Three equal cranks in a robot gearbox each swing two discs in opposite directions by 0.9 mm, through roller sets of 22 mm bore that run straight on the shaft from 26 to 35.5 mm and from 35.5 to 45 mm behind the output face. Tapered bearings of 12 mm bore carry the shaft from 16 to 25.5 mm and from 45.5 to 55 mm, with a 0.5 mm washer on the inner side of each, and a 54-tooth gear with a hub from 59 to 63 mm must slide on from the rear, be held both ways, and stand in time with the throws on all three cranks. In a shock a roller set loads the shaft with 12.9 kN, a bearing with 9.2 kN and the gear with 12.7 N m; the shop, which makes 7,500 a year, has no hob smaller than 18 mm.

Rollers run directly on the cams, so the shaft is 16MnCr5, turned from bar, carburised there and ground. Two 22 mm cams stand 0.9 mm to either side of the axis.

A spline of 27 teeth drives the gear. That is half the gear's 54, so every position on it gives the same timing. One spline tooth points along the front cam's throw. Its 11.9 mm tips let the rear bearing pass.

The rear seat keeps its full 12.012 mm up to 55 mm, the end of the bearing. The spline starts at 59 mm. An 18 mm hob cutting to a radius of 5.1 mm needs √(0.906 x 17.094) = 3.94 mm to rise clear of the seat, and has 4.0 mm. A taper and a 10 mm neck fill that space. The neck also holds the groove for an E-clip, the gear's inner stop, and a circlip groove at 63 mm holds the other side.

The part in CadQuery (millimetres):

```python
"""Crankshaft."""

import cadquery as cq
from math import acos, cos, degrees, pi, radians, sin, tan

LENGTH = 65  # of the reducer, from its output face at z = 0; the shaft ends there too
EDGE = 0.5
GEAR_TEETH = 54
ECCENTRICITY = 0.9
CAM_D, CAM_W, CAM_EDGE = 22, 9.5, 0.3
JOURNAL_D = 12
TAPER_W = 10
CONE_SETBACK = 0.5
JOURNAL_SEAT_D = JOURNAL_D + 0.012
RELIEF_W, RELIEF_DEPTH = 0.9, 0.2  # for the grinding wheel at a shoulder
DISC_Z0 = 26
DISC_Z1 = DISC_Z0 + 2 * CAM_W  # the rear end of the second cam
WASHER_T = 0.5
FRONT_CUP_Z, REAR_CUP_Z = DISC_Z0 - WASHER_T - TAPER_W, DISC_Z1 + WASHER_T + TAPER_W  # the cups' backs
SPLINE_TEETH = GEAR_TEETH // 2  # two gear teeth to each spline tooth: a gear is in time whichever way it slides on
SPLINE_MODULE, SPLINE_SHIFT, SPLINE_PLAY = 0.4, 0.5, 0.01
SPLINE_ANGLE = 25
SPLINE_D = JOURNAL_D - 0.1  # the bearing cone passes over it
CRANK_Z0, JOURNAL_Z1 = FRONT_CUP_Z + CONE_SETBACK, REAR_CUP_Z - CONE_SETBACK  # the rear seat keeps its full size to the cone's end
JOURNAL_LEAD_IN = 2  # a taper behind the seat, down to the neck
NECK_Z = JOURNAL_Z1 + JOURNAL_LEAD_IN
CRANK_NECK_D, NECK_FILLET = 10, 0.5  # the hob runs out over neck and lead-in
SHAFT_CLIP_GROOVE_D = 11.5
SHAFT_CLIP_GROOVE_W = 1.1
E_CLIP_GROOVE_D = 9
E_CLIP_GROOVE_W = 1.15
GEAR_EDGE = 0.3
HUB_Z0 = 59
HUB_Z1 = 63
SPLINE_Z = HUB_Z0
CLIP_GROOVES = [(E_CLIP_GROOVE_D, HUB_Z0 - E_CLIP_GROOVE_W, E_CLIP_GROOVE_W),  # on each side of the gear, as diameter, z and width
                (SHAFT_CLIP_GROOVE_D, HUB_Z1, SHAFT_CLIP_GROOVE_W)]
CENTRE_HOLE_D = 3  # 60 deg, for grinding between centres
CENTRE_HOLE_DEPTH = CENTRE_HOLE_D / 2 / tan(radians(30))


def polar(radius, angle):
    return radius * cos(radians(angle)), radius * sin(radians(angle))


def flank(module, teeth, pressure_angle, thinning, shift, root_d, tip_d, count=5):
    """An involute flank from root to tip, as radii and angles from the middle of its tooth."""
    pitch_r, alpha = module * teeth / 2, radians(pressure_angle)
    base_r = pitch_r * cos(alpha)
    start = max(base_r, root_d / 2)
    radii = [start + (tip_d / 2 - start) * k / (count - 1) for k in range(count)]
    half = (module * (pi / 2 + 2 * shift * tan(alpha)) - thinning) / 2 / pitch_r + tan(alpha) - alpha
    return [(r, degrees(half - tan(acos(base_r / r)) + acos(base_r / r))) for r in radii]


def tooth_gap(workplane, module, teeth, pressure_angle, thinning, shift=0.0):
    """What the hob takes out of a blank beside the tooth on +X."""
    root_d, outer_d, step = module * (teeth + 2 * shift - 2.5), module * (teeth + 2 * shift + 2.2), 360 / teeth
    side = flank(module, teeth, pressure_angle, thinning, shift, root_d, outer_d)
    near = [polar(r, a) for r, a in side]
    far = [polar(r, step - a) for r, a in reversed(side)]
    return (
        workplane.moveTo(*near[0])
        .spline(near[1:], includeCurrent=True)
        .threePointArc(polar(outer_d / 2, step / 2), far[0])
        .spline(far[1:], includeCurrent=True)
        .threePointArc(polar(root_d / 2, step / 2), near[0])
        .close()
    )


def relief(seat_d, z, way):
    """The corners of a wheel relief, from the shoulder at z along its seat."""
    floor = seat_d / 2 - RELIEF_DEPTH
    return [(floor, z), (floor, z + way * RELIEF_W), (seat_d / 2, z + way * RELIEF_W)]


journal, spline = JOURNAL_SEAT_D / 2, SPLINE_D / 2
crank = (
    cq.Workplane("XZ")
    .polyline([(0, CRANK_Z0 + CENTRE_HOLE_DEPTH), (CENTRE_HOLE_D / 2, CRANK_Z0), (journal - EDGE, CRANK_Z0), (journal, CRANK_Z0 + EDGE),
               *relief(JOURNAL_SEAT_D, DISC_Z0, -1)[::-1], *relief(JOURNAL_SEAT_D, DISC_Z1, 1),
               (journal, JOURNAL_Z1), (CRANK_NECK_D / 2, NECK_Z),
               (CRANK_NECK_D / 2, SPLINE_Z), (spline, SPLINE_Z), (spline, LENGTH - GEAR_EDGE),
               (spline - GEAR_EDGE, LENGTH), (CENTRE_HOLE_D / 2, LENGTH), (0, LENGTH - CENTRE_HOLE_DEPTH)])
    .close()
    .revolve(360, (0, 0, 0), (0, 1, 0))
    .edges(cq.selectors.NearestToPointSelector((0, 0, NECK_Z)))
    .fillet(NECK_FILLET)
)

for z, throw, outer_end in ((DISC_Z0, ECCENTRICITY, "<Z"), (DISC_Z0 + CAM_W, -ECCENTRICITY, ">Z")):
    cam = (
        cq.Workplane("XY", origin=(throw, 0, z))
        .circle(CAM_D / 2)
        .extrude(CAM_W)
        .faces(outer_end)
        .edges()
        .chamfer(CAM_EDGE)
    )
    crank = crank.union(cam)

for groove_d, z, width in CLIP_GROOVES:
    crank = crank.cut(
        cq.Workplane("XY", origin=(0, 0, z)).circle(JOURNAL_D / 2).circle(groove_d / 2).extrude(width)
    )

# one tooth points along the front cam's throw
gap = tooth_gap(
    cq.Workplane("XY", origin=(0, 0, SPLINE_Z)), SPLINE_MODULE, SPLINE_TEETH, SPLINE_ANGLE, SPLINE_PLAY, SPLINE_SHIFT
).extrude(LENGTH - SPLINE_Z)
gaps = cq.Workplane("XY").polarArray(0, 0, 360, SPLINE_TEETH).eachpoint(lambda loc: gap.val().moved(loc))
crank = crank.cut(gaps)

result = crank
```
